- Joins two hollow shafts end to end inside a robot's forearm and lets the wrist be unplugged along the axis.
- Both shafts carry the same external involute spline: module 0.6, 44 teeth, 25° pressure angle, tips 27.6 mm across, 26 mm long. Their ends stand 2 mm apart.
- It stays on the arm's shaft for good and slides on the wrist's.
- Peak torque 36 N m, reversing; up to 2090 rpm.
- Between 5 and 40 °C the shafts' ends move about 0.34 mm relative to each other.
- The surrounding bore is 52 mm at its narrowest.
- 400 a year.

A plain sleeve with one spline right through does both jobs: it is fixed on one shaft and free on the other. Its 54 mm length covers 26 + 2 + 26 mm, so both splines are fully used.

Torque puts 36 / 0.0132 = 2700 N on the pitch circle. Spread over 44 teeth, 26 mm long and about 1 mm deep, that is 2.4 MPa, and still under 5 if only half of them bear. The slide can therefore wear slowly.

The sleeve is turned from 42CrMo4, already hardened and tempered to 32 HRC, to 34 mm outside and bored 25.5 mm. The teeth are broached last: a quench after them could warp the sleeve by more than the play on each flank, which is only 0.06 x sin 25° = 0.025 mm. About 3.1 mm of wall remains over the spline's roots, and 9 mm of air outside. The spline is cut 0.06 mm larger in radius than the shafts', so that it slides. Retaining compound fixes it on the arm's shaft. Chamfers of 0.8 mm help it find the other spline.

The part in CadQuery (millimetres):

```python
"""Pipe coupling. z is its axis, measured from the wrist's pitch axis toward the arm: the sleeve lies from 484 to 538, with the wrist's shaft at the low end."""

import math
import cadquery as cq


def polar(r, angle):
    return r * math.cos(math.radians(angle)), r * math.sin(math.radians(angle))


SPLINE_MODULE, SPLINE_ANGLE, PIPE_TEETH = 0.6, 25, 44  # involute splines, by which the wrist plugs into shaft and pipe


def spline_flanks(teeth, play=0):
    """Root, pitch point and tip of each flank, in their order round the spline; play widens it for the coupling."""
    points = tooth_flank(SPLINE_MODULE, teeth, SPLINE_ANGLE)
    return [[polar(r + play, 360 * k / teeth + side * a) for r, a in points][::-side] for k in range(teeth) for side in (-1, 1)]


SPLINE_X = 484
SPLINE_GAP = 2
SPLINE_PLAY = 0.06
SPLINE_LENGTH = 26


def tooth_flank(module, teeth, pressure, depth=1.25):
    """(radius, degrees from the tooth's middle) at the root, at the pitch circle and at the tip."""
    pitch = module * teeth / 2
    base, root = pitch * math.cos(math.radians(pressure)), pitch - depth * module

    def involute(r):
        angle = math.acos(min(base / r, 1))
        return math.tan(angle) - angle

    return [(r, math.degrees(math.pi / 2 * module / 2 / pitch + involute(pitch) - involute(r))) for r in (root, pitch, pitch + module)]


length = 2 * SPLINE_LENGTH + SPLINE_GAP

sleeve = (
    cq.Workplane("XY", origin=(0, 0, SPLINE_X))
    .circle(34 / 2)
    .circle(SPLINE_MODULE * (PIPE_TEETH - 1.5) / 2)
    .extrude(length)
    .edges("%CIRCLE")
    .chamfer(0.8)
)

flanks = spline_flanks(PIPE_TEETH, SPLINE_PLAY)
outline = cq.Workplane("XY", origin=(0, 0, SPLINE_X)).moveTo(*flanks[-1][-1])
for start, middle, end in flanks:
    outline = outline.lineTo(*start).threePointArc(middle, end)

result = sleeve.cut(outline.close().extrude(length))
```
